- One of two blades on a drone rotor that turns clockwise, seen from above.
- Datum: the blade's pivot axis, 39 mm from the rotor axis and parallel to it; x along the span, z = 0 midway between the hub plates.
- Pivot pin 8 mm. The plates are 11 mm apart, with a 1.5 mm washer of 25 mm diameter on each side of the blade.
- Two blades must lift 65 N at about 2,900 rpm with 2.3 N m, and 110 N at 3,800 rpm.
- The next rotor's axis is 995 mm away.
- For transport the blade swings 90 degrees to lie along the arm, over a motor 107 mm across whose top is at z -8.5.
- Dust, rain, spray chemicals.
- Our presses take no carbon-filled plastics.
- 20,000 a year.

With carbon fillers ruled out, the blade is moulded in PA6-GF30. It reaches 419 mm from the rotor axis, which leaves about 155 mm to a neighbour of the same size.

Pitch falls from 20 degrees at 125 mm radius to 5 at the tip, as the local speed rises. The chord is widest there too, at 78 mm, or 73 mm seen from above. Both edges keep a 1 mm land, so the mould fills and the edge survives handling.

At 3,800 rpm the blade, at about 77 g, pulls with some 2.3 kN. The eye is 26 mm across and 8 mm thick; beside the pin about 119 mm² is left, so the mean stress is 19 MPa. Coring keeps the eye from sinking, and four ribs on each face bridge it towards the blade. The neck is 26 mm wide and nearly as full at its trailing edge as at its leading one. The outer blade rises to 16 mm above the pivot, so the centrifugal pull offsets part of the lift's bending.

CAD program (FreeCAD, mm):

```python
"""CW blade."""

import math
import FreeCAD as App
import Part
from FreeCAD import Vector

DRAFT = 1
PIVOT_D = 8
EYE_D = 26
EYE_T = 8
EYE_RIBS, EYE_RIB_W, CORING_R = (-48, -16, 16, 48), 2.4, 0.8  # ribs bridge the eye's coring toward the blade
BLADE_NECK = 35  # from here inward the trailing edge grows as full as the leading one
BLADE_ROWS = [(4, 12, 0, 24, 0, 5.8), (14, 12.5, 0, 26, 1, 5.8), (35, 14, 1.6, 34, 7, 5.6), (52, 16, 3.2, 45, 13, 5.2),
              (68, 19, 4, 64, 18, 4.6), (86, 21, 4.6, 73, 20, 4.4), (110, 21, 5, 72, 17, 4.4), (145, 20, 5.8, 66, 13.5, 4.2),
              (190, 18, 7.2, 58, 10.5, 3.8), (240, 15, 9.2, 50, 8.5, 3.4), (290, 12, 11.6, 42, 7, 3), (330, 9, 13.8, 35, 6, 2.6),
              (360, 5, 15.6, 27, 5.5, 2.2), (380, -5, 16.2, 13, 5, 1.8)]


def tan(a):
    return math.tan(math.radians(a))


def oblong(x0, x1, y0, y1, z):
    return Part.makePolygon([Vector(x0, y0, z), Vector(x1, y0, z), Vector(x1, y1, z), Vector(x0, y1, z), Vector(x0, y0, z)])


def pad(x0, x1, y0, y1, z0, z1, draft=DRAFT):
    """An oblong extruded with draft: full size at z0."""
    by = abs(z1 - z0) * tan(draft)
    return Part.makeLoft([oblong(x0, x1, y0, y1, z0), oblong(x0 + by, x1 - by, y0 + by, y1 - by, z1)], True, True)


def bezier(points):
    curve = Part.BezierCurve()
    curve.setPoles(points)
    return curve.toShape()


def aerofoil(row, spin):
    """A cambered section with a land at both edges."""
    x, lead_y, lead_z, chord, pitch, thick = row
    land = 0.5
    at = lambda u, lift: Vector(x, spin * (lead_y - u * chord), lead_z - u * chord * tan(pitch) + lift)
    share = 0.5 + 0.4 * min(x / 80, 1)  # the root is symmetric; camber grows outward
    blunt = max(1 - (x / BLADE_NECK) ** 2, 0)
    skins = [[at(0, s * land), at(0.03, s * (land + (1.55 - 0.22 * blunt) * t)), at(0.45 + 0.52 * blunt, s * (land + (1.1 + 0.22 * blunt) * t)), at(1, s * land)]
             for s, t in ((1, (thick - 2 * land) * share), (-1, (thick - 2 * land) * (1 - share)))]
    upper, lower = skins
    return Part.Wire([bezier(upper), Part.makeLine(upper[-1], lower[-1]), bezier(lower[::-1]), Part.makeLine(lower[0], upper[0])])


spin = -1
origin, up = Vector(0, 0, 0), Vector(0, 0, 1)

blade = Part.makeLoft([aerofoil(row, spin) for row in BLADE_ROWS], True, False, False, 8)
eye = Part.makeCone(EYE_D / 2 - 0.2, EYE_D / 2, EYE_T / 2 + 0.2, Vector(0, 0, -EYE_T / 2))
eye = eye.fuse(Part.makeCone(EYE_D / 2, EYE_D / 2 - 0.2, EYE_T / 2 - 0.2, Vector(0, 0, 0.2)))
body = eye.fuse(blade)

# coring
floor = Vector(0, 0, 1.5)
depth = EYE_T / 2 - floor.z
coring = Part.makeCone(9.5, 9.8, depth, floor).cut(Part.makeCone(7.5, 7.2, depth, floor))
coring = coring.rotated(origin, up, EYE_RIBS[2])  # the seam lies within a rib
ribs = [pad(6, 11, -EYE_RIB_W / 2, EYE_RIB_W / 2, 0, EYE_T / 2).rotated(origin, up, angle) for angle in EYE_RIBS]
pockets = []
for pocket in coring.cut(ribs).Solids:
    # all edges but those at the mouth
    edges = [e for e in pocket.Edges if e.CenterOfMass.z < EYE_T / 2 - 0.01]
    pocket = pocket.makeFillet(CORING_R, edges)
    pockets += [pocket, pocket.mirror(origin, up)]

pivot = Part.makeCylinder((PIVOT_D + 0.25) / 2, 2 * EYE_T, Vector(0, 0, -EYE_T))

result = body.cut(pockets + [pivot])
Part.show(result)
```
